Eight wheels a year for a small rover that drives on loose dry sand and up 20° ramps. Measure outward from the wheel's inner face.
- Axle height above the ground: 50 mm.
- Drive: a flat metal hub, 22 mm across, against the inner face, with a centring spigot 6 mm across and 2 mm high.
- Four M3 screws on a 14 mm circle, heads 5.5 mm across, come from outside. Each clamps a brass bush: body 5.04 mm across and 7 long, starting at the inner face, then a flange 6.5 across and 1 thick.
- Torque: 0.98 N m rated, 2.9 N m stalled.
- Ground load: up to 17 N down and 12 N sideways.
- The arm ends 2.5 mm inside the inner face. A felt ring on it, 22.4 to 27 mm across, must rub on a flat surface.
- Outward there are 40 mm of room.
- Steering is by skidding, so the wheel slides sideways often.

Loose sand needs something to push against, so the 80 mm rim carries 16 straight paddles out to 100 mm. If a stalled wheel hangs on one paddle, its tip takes 2.9 / 0.05 = 58 N. Over 10 mm of height and a root 25 mm wide and about 3.5 mm thick, that bends it with 11 MPa.

I print the wheel solid in PETG on its inner face. Paddles and spokes stand upright, and this bending runs along the layers instead of prising them apart.

The rim is 25 mm wide and 3 mm thick. Eight bowed spokes, 2 mm thick, join it to a 28 mm nave, whose flat inner face meets the felt. The felt reaches 27 mm, so on a 25 mm nave its outer 1 mm all round would rub on the spokes' edges and the gaps between them. At 28 mm the face covers it with 0.5 mm to spare all round.

The nave's floor is 7 mm, the bushes' length, so the screws clamp metal and not plastic. Its four holes are reamed to 5.0 mm for a press fit. In a stall each carries 104 N over 5 x 7 mm, or 3 MPa. A clover-shaped recess above passes the flanges and screw heads.

The part in CadQuery (millimetres):

```python
"""Wheel."""

import math
import cadquery as cq

SLIP = 0.2  # play of the hub's spigot in its hole, on the diameter
HORN_CIRCLE = 14
WHEEL_D = 100
RIM_D = 80
RIM_THICK = 3
WHEEL_WIDTH = 25
PADDLES, PADDLE_ROOT, PADDLE_TIP = 16, 3.6, 2.4
SPOKES, SPOKE_THICK, SPOKE_BOW, SPOKE_AT_RIM = 8, 2, 2, 17
NAVE_D, NAVE_HEIGHT, NAVE_FLOOR, NAVE_LOBE = 28, 23, 7, 6.9  # the nave's face covers the felt ring, 27 across
HUB_PILOT = 6
HUB_PILOT_HEIGHT = 2
BUSH_HOLE = 5


def sin(degrees):
    return math.sin(math.radians(degrees))


def cos(degrees):
    return math.cos(math.radians(degrees))


def post(d, z0, z1, at=((0, 0),)):
    """An upright cylinder from z0 to z1 at each point."""
    return cq.Workplane("XY", origin=(0, 0, z0)).pushPoints(at).circle(d / 2).extrude(z1 - z0)


def on_circle(d, angles):
    return [(d / 2 * cos(a), d / 2 * sin(a)) for a in angles]


HORN_HOLES = on_circle(HORN_CIRCLE, (0, 90, 180, 270))

tip, root, bore, nave = (WHEEL_D - PADDLE_TIP) / 2, RIM_D / 2 - 1, RIM_D / 2 - RIM_THICK, NAVE_D / 2 - 1
paddle = (
    cq.Workplane("XY")
    .moveTo(tip, PADDLE_TIP / 2)
    .lineTo(root, PADDLE_ROOT / 2)
    .lineTo(root, -PADDLE_ROOT / 2)
    .lineTo(tip, -PADDLE_TIP / 2)
    .threePointArc((WHEEL_D / 2, 0), (tip, PADDLE_TIP / 2))
    .close()
    .extrude(WHEEL_WIDTH)
)

# the dish is an arc that leaves the rim level and rises to the nave's top
run, rise = (RIM_D - NAVE_D) / 2, NAVE_HEIGHT - SPOKE_AT_RIM
dish_r = (run**2 + rise**2) / (2 * rise)
half_angle = math.degrees(math.atan2(rise, run))
dish = (
    cq.Workplane("XZ")
    .moveTo(RIM_D / 2, SPOKE_AT_RIM)
    .lineTo(RIM_D / 2, NAVE_HEIGHT)
    .lineTo(NAVE_D / 2, NAVE_HEIGHT)
    .threePointArc(
        (RIM_D / 2 - dish_r * sin(half_angle), SPOKE_AT_RIM + dish_r * (1 - cos(half_angle))),
        (RIM_D / 2, SPOKE_AT_RIM),
    )
    .close()
    .revolve(360, (0, 0), (0, 1))
)

middle = (nave + bore + 1) / 2
spoke = (  # bowed in plan, and dished toward the rim
    cq.Workplane("XY")
    .moveTo(nave, -SPOKE_THICK / 2)
    .threePointArc((middle, SPOKE_BOW - SPOKE_THICK / 2), (bore + 1, -SPOKE_THICK / 2))
    .lineTo(bore + 1, SPOKE_THICK / 2)
    .threePointArc((middle, SPOKE_BOW + SPOKE_THICK / 2), (nave, SPOKE_THICK / 2))
    .close()
    .extrude(NAVE_HEIGHT)
    .cut(dish)
)

wheel = cq.Workplane("XY").circle(RIM_D / 2).circle(bore).extrude(WHEEL_WIDTH)
for i in range(PADDLES):
    wheel = wheel.union(paddle.rotate((0, 0, 0), (0, 0, 1), i * 360 / PADDLES))
wheel = (
    wheel.edges("|Z")
    .filter(lambda e: abs(math.hypot(e.Center().x, e.Center().y) - RIM_D / 2) < 0.01)
    .fillet(1)
)

wheel = wheel.union(post(NAVE_D, 0, NAVE_HEIGHT))
for i in range(SPOKES):
    wheel = wheel.union(spoke.rotate((0, 0, 0), (0, 0, 1), i * 360 / SPOKES))

result = (
    wheel.cut(post(NAVE_LOBE, NAVE_FLOOR, NAVE_HEIGHT, HORN_HOLES))
    .cut(post(HORN_CIRCLE, NAVE_FLOOR, NAVE_HEIGHT))
    .cut(post(BUSH_HOLE, 0, NAVE_FLOOR, HORN_HOLES))
    .cut(post(HUB_PILOT + SLIP, 0, HUB_PILOT_HEIGHT + 0.4))
)
```
